Inside a laser welding head, a lens and a tilted mirror are stacked in one bore, and something must keep them apart. Datum: the underside of the lens's flat rim, on the beam's axis.

The bore is 30.1 mm. The lens is 30 across; inside 24 mm it bulges downward by 2.2 mm and must not be touched there. The mirror is a 30 mm ellipse at 45°, and its upper face crosses the axis 25.2 mm below the datum. It is already kept from turning from below.

A spring above the lens presses the stack with 45 N. The laser beam runs through the middle and uses up to the lens's clear 24 mm. Everything is assembled from above in clean air, and no particles may come loose later. 60 heads a year.

The spacer has to touch the lens only on its rim and the mirror only near its edge. A thin tube does both: 30 outside to suit the bore, 26 inside. It clears the lens's bulge and the 24 mm beam by 1 mm all round, and 2 mm of wall stands on the glass.

The lower end is cut at 45°, so the tube is 40.2 mm long on one side and 10.2 on the other. That face lies flat on the mirror and spreads the 45 N over its edge. It also stops the sleeve from turning, since the mirror is already held, so I add no key or screw.

Drawn 6061 tube comes in these diameters, but its outside may be 0.1 mm or more too large, which is all the play in the 30.1 bore. So the sleeve is turned and bored from 6061 bar, with the outside between 29.95 and 30.00 after anodising. The lens's end is faced square in the same clamping, and the mitre is faced on an angle plate. Tumbling takes off the burrs that could fall on the optics, and the sleeve is then anodised black.

CAD program (CadQuery, mm):

```python
"""Upper sleeve. Z points up along the beam; the datum, the underside of the lens's rim, is at z = -24."""

import math
import cadquery as cq

LENS_D = 30
NOZZLE_TIP, STAND_OFF = -298, 10  # the focus lies that far below the nozzle
FOCUS_BACK = 197
FOCUS_LENS_Z, MIRROR_Z, MIRROR_T, COLLIMATOR_Z = NOZZLE_TIP - STAND_OFF + FOCUS_BACK, -52, 2, -24
SLEEVE_BORE = 26
MIRROR_RISE = MIRROR_T * math.sqrt(2)


def mirror_plane(rise=0):
    """The mirror's underside, or a parallel plane that crosses the axis higher by rise: with MIRROR_RISE, the upper face, where the sleeve is cut."""
    return cq.Plane(origin=(0, 0, MIRROR_Z + rise), xDir=(0, 1, 0), normal=(1, 0, 1))


above_mirror = cq.Workplane(mirror_plane(MIRROR_RISE)).rect(4 * LENS_D, 4 * LENS_D).extrude(4 * LENS_D)

sleeve = (
    cq.Workplane("XY", origin=(0, 0, FOCUS_LENS_Z))
    .circle(LENS_D / 2)
    .circle(SLEEVE_BORE / 2)
    .extrude(COLLIMATOR_Z - FOCUS_LENS_Z)
    .intersect(above_mirror)
)

result = sleeve
```
